Job: close a camera drone's underside, guide its slide-out lithium battery and hold it in. Datum: ground under the centre, x forward, z up, mm.
- Hull floor 1.5 thick, underside at z 120.8: M3 threads at x 8.3 and 48.8, y ±47.3; slots for location at (−8, ±48) and y ±39.5 near x −80, allowing 2.5 of slide.
- Gimbal: 7 mm stand-offs take over those threads, with their shoulders at z 119.3, and the cover must not fall off meanwhile; lead at (52.5, −18).
- Battery: 70.6 wide at z 132.8, each side drawing in by 0.5° below that, underside z 102, front x 34.3, enters from the tail. Its end cap continues the belly: floor z 96, 91 wide, joint along x = −72.2 − 0.27|y|.
- Latch: hook 16.4 wide, catching 4.3 ahead of that joint; 450 g at 9 g, so 40 N rearward.
- Sockets facing forward at z 118.1, y 1.5 to 35.5.
- Must not feed a cell fire.
- 10,000 a year.

Because it wraps the cells, I choose flame-rated PC-ABS, moulded with 1.5 mm walls. One slide forms the socket openings in front, and another shuts the open rear.

The battery runs on two ribs 1.2 mm thick, topped at z = 102 mm, so it drags on two lines and not on the whole floor. Low side walls guide it with 0.15 mm of play and flare at the mouth.

The latch window leaves a strip 4.1 mm deep behind it. Treated as a beam 17 mm long, fixed at both ends, the 40 N gives 57 N mm on 4.2 mm³, or about 14 MPa.

Two pins and two rear hooks engage when the cover is offered up and slid back. The hooks keep its rear up while the screws are out for the gimbal; the front then needs a hand under it. The four screws sit at the bottom of wells 7.4 mm across at their narrowest, which the stand-offs enter.

The part in build123d (millimetres):

```python
"""Belly cover."""

import math
from functools import cache
from build123d import *

ARM = 180
WALL, DRAFT = 1.5, 1.0
BLEND = WALL / 2
ROOT_BLEND = 0.4
SEAM, FLOOR = 141, 120.8
PLINTH_X, PLINTH_Y, PLINTH_CORNER = 63.5, 55.2, 9.8
LARGE_CLEAR = 3.2
BELLY_Z, LEDGE_Z, BELLY_BLEND = 96, 113, 0.6
BAY_X, BAY_Y, BAY_DRAFT = 41.7, 37.3, 1.5
SHOULDER_X, BELLY_Y, SIDE_DRAFT = -23.6, 45.5, 3
VEE_X, VEE_SLOPE = -72.2, 0.27
LEDGE_HOLES = [(x, y) for x in (48.8, 8.3) for y in (47.3, -47.3)]
LEDGE_HOLE_D, LEAD_HOLE = 7.5, (52.5, -18)
WINDOW_FROM, WINDOW_TO, WINDOW_Y = 4.1, 7.7, 8.5
PORTS = [(35.5, 6), (24.5, 8.5), (13, 7), (1.5, 7)]  # y, width
PORT_Z, PORT_H = 118.1, 3.4
FRONT_SLOTS, FRONT_SLOT_W, FRONT_SLOT_H = (-13, -26), 9, 1.5
BELLY_HOOK_Y, BELLY_HOOK_T, BELLY_HOOK_X, BELLY_HOOK_H = 39.5, 1.2, (-85.3, -75), 4
BELLY_HOOK_Z = FLOOR + WALL + 0.1
BELLY_PINS, BELLY_PIN_D = [(-8, 48), (-8, -48)], 2.5
RUNNER_Y = 24
RUNNER_T = 1.2
GUIDE_PLAY, GUIDE_H, GUIDE_LEAD = 0.15, 4, 6  # the guides, not the plug, locate the battery sideways
PACK_FRONT = 34.3
PACK_Y = 35.3
PACK_Z = 102
PACK_SPLIT = 132.8
PACK_NOSE = 2.5
CAP_X = -92.4


def tan(degrees):
    return math.tan(math.radians(degrees))


def polar(r, degrees):
    return r * math.cos(math.radians(degrees)), r * math.sin(math.radians(degrees))


def vee_x(y):
    return VEE_X - VEE_SLOPE * abs(y)


def leaning(point, heading, draft):
    """An upright face that looks toward heading; a positive draft opens it upward."""
    return Plane(point, z_dir=(*polar(1, heading), -tan(draft)))


def level(z, way):
    return Plane((0, 0, z), z_dir=(0, 0, way))


def flipped(plane, sx=1, sy=1):
    o, n = plane.origin, plane.z_dir
    return Plane((sx * o.X, sy * o.Y, o.Z), z_dir=(sx * n.X, sy * n.Y, n.Z))


def both_sides(*planes):
    return [flipped(p, sy=sy) for p in planes for sy in (1, -1)]


def faceted(facets, wall=0, ends=(), blend=0):
    """A block trimmed by its facets, each moved in by wall, and by its open ends. blend rounds the edges between the facets."""
    with BuildPart() as block:
        with Locations((0, 0, SEAM)):
            Box(3 * ARM, 3 * ARM, 2 * SEAM)
        for plane in [*(end.offset(blend) for end in ends), *(f.offset(-wall - blend) for f in facets)]:
            split(bisect_by=plane, keep=Keep.BOTTOM)
        if blend:
            offset(amount=blend, kind=Kind.ARC)
            for plane in ends:
                split(bisect_by=plane, keep=Keep.BOTTOM)
    return block.part


def post(d, root, tip, at=(0, 0), draft=DRAFT / 2):
    """An upright boss or core pin: d across at its tip, thicker toward its root."""
    high = abs(tip - root)
    return Solid.make_cone(d / 2 + high * tan(draft), d / 2, high, Plane((*at, root), z_dir=(0, 0, tip - root)))


def rib(length, t, root, tip, at=(0, 0), angle=0, draft=DRAFT / 2):
    """An upright rib or pad: length by t at its tip, thicker toward its root."""
    grow = 2 * abs(tip - root) * tan(draft)
    with BuildPart() as part:
        for z, more in ((root, grow), (tip, 0)):
            with BuildSketch(Plane((*at, z))):
                Rectangle(length + more, t + more, rotation=angle)
        loft(ruled=True)
    return part.part


def prism(outline, z0, z1, grow=0):
    with BuildPart() as part:
        with BuildSketch(Plane.XY.offset(z0)):
            Polygon(*outline, align=None)
            if grow:
                offset(amount=grow, kind=Kind.INTERSECTION)
        extrude(amount=z1 - z0, dir=(0, 0, 1))
    return part.part


def moved_in(outline, by):
    """An anticlockwise outline with every side moved inward."""
    corners = []
    for a, b, c in zip(outline[-1:] + outline[:-1], outline, outline[1:] + outline[:1]):
        m, n = (Vector(p[1] - q[1], q[0] - p[0]).normalized() for p, q in ((a, b), (b, c)))
        corners.append(tuple(Vector(*b) + (m + n) * (by / (1 + m.dot(n))))[:2])
    return corners


def slab(x0, x1, y0, y1, z0, z1):
    return Solid.make_box(abs(x1 - x0), abs(y1 - y0), abs(z1 - z0), Plane((min(x0, x1), min(y0, y1), min(z0, z1))))


def ruled(*sections):
    return Solid.make_loft([Wire.make_polygon(s) for s in sections], ruled=True)


def rooted(ribs, z):
    """Ribs and bosses on a skin of their floor at height z, with radii at their roots."""
    with BuildPart() as part:
        add(slab(-ARM, ARM, -ARM, ARM, z - ROOT_BLEND, z))
        add(ribs)
        floor = part.faces().filter_by(Plane.XY).filter_by_position(Axis.Z, z - 0.01, z + 0.01)[0]
        fillet([edge for root in floor.inner_wires() for edge in root.edges()], ROOT_BLEND)
    return part.part


def plinth_sides():
    corner = (PLINTH_X - PLINTH_CORNER, PLINTH_Y, FLOOR)
    return [leaning((PLINTH_X, 0, FLOOR), 0, BAY_DRAFT), *both_sides(leaning(corner, 45, BAY_DRAFT), leaning(corner, 90, SIDE_DRAFT))]


def belly_section():
    """Floor, chamfers and sides of the belly's wide rear part, which the battery's cap continues."""
    side = leaning((0, PLINTH_Y, FLOOR), 90, SIDE_DRAFT)
    return [level(BELLY_Z, -1), *both_sides(side, leaning((0, BELLY_Y, BELLY_Z), 90, 45))]


@cache
def belly_skin(wall=0, top=FLOOR, blend=0):
    ends = [level(top, 1), leaning((CAP_X - 2 * wall, 0, 0), 180, 0)]
    bay = [level(BELLY_Z, -1), leaning((BAY_X, 0, BELLY_Z), 0, BAY_DRAFT), *both_sides(leaning((0, BAY_Y, BELLY_Z), 90, BAY_DRAFT))]
    with BuildPart() as skin:
        add(faceted(bay, wall, ends, blend))
        add(faceted([*belly_section(), leaning((SHOULDER_X, 0, BELLY_Z), 0, BAY_DRAFT)], wall, ends, blend))
        add(faceted([level(LEDGE_Z, -1), *plinth_sides()], wall, ends, blend))
    return skin.part


def chevron(start, end, y, z0, z1):
    """A band that follows the V of the belly's rear edge, from start to end ahead of it."""
    return prism([(vee_x(s) + start, s) for s in (y, 0, -y)] + [(vee_x(s) + end, s) for s in (-y, 0, y)], z0, z1)


def belly_notch(top=BELLY_HOOK_Z):
    return faceted([level(top, 1), *both_sides(Plane((VEE_X, 0, BELLY_Z), z_dir=(1, VEE_SLOPE, tan(0.6 * DRAFT))))])


def belly_hook(y):
    """An upright blade."""
    tip, back = BELLY_HOOK_X
    blade = rib(back - tip, BELLY_HOOK_T, BELLY_Z + WALL - 0.1, BELLY_HOOK_Z + BELLY_HOOK_H, ((tip + back) / 2, y))
    return blade - ruled(*[[(tip - 0.4, y + s, BELLY_HOOK_Z + 0.6), (tip - 0.4, y + s, BELLY_HOOK_Z - 0.1), (tip + 0.5, y + s, BELLY_HOOK_Z - 0.1)] for s in (-2, 2)])


def ledge_wells():
    return [post(LEDGE_HOLE_D - 0.1, LEDGE_Z - 1, FLOOR - WALL, at) for at in LEDGE_HOLES]


def port_openings(out=2):
    holes = [(y, w, PORT_H) for y, w in PORTS] + [(y, FRONT_SLOT_W, FRONT_SLOT_H) for y in FRONT_SLOTS]
    return [slab(PLINTH_X - WALL - 0.6, PLINTH_X + out, y - w / 2, y + w / 2, PORT_Z - h / 2, PORT_Z + h / 2) for y, w, h in holes]


def battery_runner(way):
    """A rib that the battery slides on, with a lead-in."""
    start, end, root = vee_x(RUNNER_Y) + 1, PACK_FRONT + 2, BELLY_Z + WALL - 0.1
    outline = ((start, root), (end + 0.2, root), (end, PACK_Z), (start + 6, PACK_Z))
    return ruled(*[[(x, way * RUNNER_Y + side * (RUNNER_T / 2 + 0.05 * (z < PACK_Z)), z) for x, z in outline] for side in (-1, 1)])


def battery_guide(way):
    """A low wall along the whole bay, with a lead-in at its mouth."""
    top = PACK_Z + GUIDE_H
    face, back = PACK_Y - (PACK_SPLIT - top) * tan(DRAFT / 2) + GUIDE_PLAY, BAY_Y - 0.7
    start, end = vee_x(back) + 2, PACK_FRONT - PACK_NOSE
    outline = [(start, back - 0.5), (start + GUIDE_LEAD, face), (end, face), (end, back), (start + GUIDE_LEAD, back), (start, back + 0.4)]
    return ruled(*[[(x, way * y, z) for x, y in moved_in(outline, (z - top) * tan(DRAFT / 2))] for z in (BELLY_Z + WALL - 0.1, top)])


@cache
def make_belly_cover():
    floor = BELLY_Z + WALL
    with BuildPart() as cover:
        add(belly_skin())
        fillet([edge for edge in cover.edges() if edge.center().Z < FLOOR - 0.1 and edge.center().X > SHOULDER_X - 1 and edge.bounding_box().max.Z < FLOOR - 0.1], BELLY_BLEND)
        add(belly_skin(WALL, FLOOR + 1, BLEND), mode=Mode.SUBTRACT)
        add(rooted([feature(way) for feature in (battery_runner, battery_guide) for way in (1, -1)], floor) & belly_skin(WALL / 2))
        add([post(LEDGE_HOLE_D + 2.4, LEDGE_Z + 1, FLOOR, at) for at in LEDGE_HOLES])
        add([belly_hook(way * BELLY_HOOK_Y) for way in (1, -1)])
        add([post(BELLY_PIN_D, LEDGE_Z + 1, FLOOR + WALL, at) for at in BELLY_PINS])
        ledge = cover.faces().filter_by(Plane.XY).filter_by_position(Axis.Z, LEDGE_Z + WALL / 2, LEDGE_Z + 2 * WALL)[0]
        fillet([root.edge() for root in ledge.inner_wires()], ROOT_BLEND)
        add(ledge_wells(), mode=Mode.SUBTRACT)
        add([post(LARGE_CLEAR, FLOOR - 2, FLOOR + 1, at) for at in LEDGE_HOLES], mode=Mode.SUBTRACT)
        add(post(LEDGE_HOLE_D, LEDGE_Z - 1, LEDGE_Z + 2, LEAD_HOLE), mode=Mode.SUBTRACT)
        add(chevron(WINDOW_FROM, WINDOW_TO, WINDOW_Y, BELLY_Z - 1, floor + 1), mode=Mode.SUBTRACT)
        add(port_openings(), mode=Mode.SUBTRACT)
        add(belly_notch(), mode=Mode.SUBTRACT)
    return cover.part


result = make_belly_cover()
```
